This cover closes the lift gear box on a radial drill's arm, and is the only bearing housing for the worm that the crank turns. Take the worm's axis and the joint face as datums.

- Gear box face: 88 mm wide, from 46 mm above the axis to 78 mm below. M5 threads lie 36 mm to each side, 38 mm above and 70 mm below.
- Worm: its 34 mm collar ends level with the joint face, and its 15.95 mm shaft runs outward.
- Thrust bearing: 20 x 35 x 4 mm, between collar and cover.
- Bronze bush: 22.03 mm outside, seated from 4 to 42 mm beyond the joint.
- Crank hub: 42 mm across, turning from 42.3 mm outward.

The arm's weight pushes the worm outward with 1530 N. The wheel also pushes it sideways with 560 N, 27.5 mm inside the joint. Iron dust must stay out. 200 a year, and we have our own foundry.

The worm hangs free inside the box, so this cover must hold it straight as well as take its thrust. The sideways 560 N acts 27.5 mm inside the joint. A plain plate would give the bush no length against that tilt, so a boss 42 mm high and 40 mm across grips it over 38 mm.

Plate and boss are one iron casting. Joint face, bush bore and bearing seat are cut in one set-up, which keeps the worm square to the joint.

The thrust bearing sits in a recess 35.5 mm wide and 4 mm deep. The boss is wider than that at its root, so it backs the seat where the recess leaves only 6 mm of the 10 mm plate.

Four countersunk M5 screws hold the cover. The upper pair is nearer the worm and takes 1530 x 70 / 108 = 990 N, or about 500 N a screw, well within an M5. The boss's end is faced, as the crank's hub runs against it when the worm is pushed inward.

CAD program (build123d, mm):

```python
"""Lift cover. Origin on the worm's axis, on the joint face; y points down."""

from build123d import *

X, Y, Z = Vector(1, 0, 0), Vector(0, 1, 0), Vector(0, 0, 1)
CUT = Mode.SUBTRACT
CLEAR = {3: 3.4, 4: 4.5, 5: 5.5, 6: 6.6, 8: 9, 10: 11, 12: 13.5}  # ISO 273, medium
DRAFT = 1.2
STOCK = 3.5
BOSS_STOCK = 2.5
WORM_BUSH_D = 22
THRUST_BEARING = (20, 35, 4)
THRUST_SEAT_D = 35.5
WORM_Z = 138
LIFT_BOX_W = 88
LIFT_BOX_Z = (60, 184)
LIFT_BOX_R = 8
LIFT_COVER_T, LIFT_BOSS_D, LIFT_BOSS_H = 10, 40, 42
LIFT_COVER_SCREWS = [(side * (LIFT_BOX_W / 2 - LIFT_BOX_R), z) for side in (-1, 1) for z in (LIFT_BOX_Z[0] + LIFT_BOX_R, LIFT_BOX_Z[1] - LIFT_BOX_R)]


def facing(at, way, turn=0):
    """A place whose z points along way; its x is the nearest to +x (+y for a way along x), turned about way."""
    way = Vector(way).normalized()
    lead = Y if abs(way.X) > 0.999 else X
    return Location(Plane(at, lead - way * lead.dot(way), way)) * Rot(0, 0, turn)


def outline(points, plane=Plane.XY):
    """A closed outline through (u, v) or (u, v, corner radius)."""
    with BuildSketch() as sketch:
        with BuildLine():
            Polyline(*[p[:2] for p in points], close=True)
        make_face()
        for u, v, radius in (p for p in points if len(p) > 2):
            fillet(sketch.vertices().sort_by_distance((u, v, 0))[0], radius)
    return plane * sketch.sketch


def oblong(u0, u1, v0, v1, radius=0):
    return [(u, v, radius) if radius else (u, v) for u, v in ((u0, v0), (u1, v0), (u1, v1), (u0, v1))]


def drafted(points, axis, start, end, radius=0, draft=DRAFT):
    """A prism that narrows from start to end, where its edges are rounded."""
    u, v, w = {"x": (Y, Z, X), "y": (X, Z, Y), "z": (X, Y, Z)}[axis]
    plane = Plane(w * start, u, w * (end - start))
    points = [(p[0], plane.y_dir.dot(v) * p[1], *p[2:]) for p in points]
    clockwise = sum(a[0] * b[1] - a[1] * b[0] for a, b in zip(points, points[1:] + points[:1])) < 0
    with BuildPart(mode=Mode.PRIVATE) as block:
        extrude(outline(points[::-1] if clockwise else points), abs(end - start), taper=draft)
        if radius:
            fillet(block.faces().sort_by(Axis.Z)[-1].edges(), radius)
    return plane * block.part


def turned(profile, mode=Mode.ADD):
    """Revolves (radius, z) or (radius, z, corner radius) about z."""
    revolve(outline(profile, Plane.XZ), Axis.Z, mode=mode)


def faced(z0, z1):
    """Takes off what lies below z0 and above z1."""
    split(bisect_by=Plane.XY.offset(z0), keep=Keep.TOP)
    split(bisect_by=Plane.XY.offset(z1), keep=Keep.BOTTOM)


def rounds(d, places, way, length, mode=Mode.ADD):
    with Locations(*[facing(at, way) for at in places]):
        Cylinder(d / 2, length, align=(Align.CENTER, Align.CENTER, Align.MIN), mode=mode)


def drilled(d, places, way, depth):
    rounds(d, places, way, depth, CUT)


def countersunk(d, places, way, depth):
    """Clearance and seat for an ISO 10642 screw."""
    drilled(CLEAR[d], places, way, depth)
    with Locations(*[facing(at, way) for at in places]):
        Cone(1.12 * d, d / 2, 0.62 * d, align=(Align.CENTER, Align.CENTER, Align.MIN), mode=CUT)


def lift_cover_pattern():
    box, r = LIFT_BOX_W / 2, LIFT_BOSS_D / 2
    with BuildPart() as pattern:
        add(drafted(oblong(-box, box, WORM_Z - LIFT_BOX_Z[1], WORM_Z - LIFT_BOX_Z[0], LIFT_BOX_R), "z", -STOCK, LIFT_COVER_T, 1))
        turned([(0, 1), (r + 10, 1), (r + 10, LIFT_COVER_T), (r + 2, LIFT_COVER_T, 5), (r, LIFT_BOSS_H - 2, 2), (r - 5, LIFT_BOSS_H + BOSS_STOCK), (0, LIFT_BOSS_H + BOSS_STOCK)])
    return pattern.part


with BuildPart() as cover:
    add(lift_cover_pattern())
    faced(0, LIFT_BOSS_H)
    drilled(WORM_BUSH_D, [(0, 0, 0)], Z, LIFT_BOSS_H)
    drilled(THRUST_SEAT_D, [(0, 0, 0)], Z, THRUST_BEARING[2])
    countersunk(5, [(x, WORM_Z - z, LIFT_COVER_T) for x, z in LIFT_COVER_SCREWS], -Z, LIFT_COVER_T)

result = cover.part
```
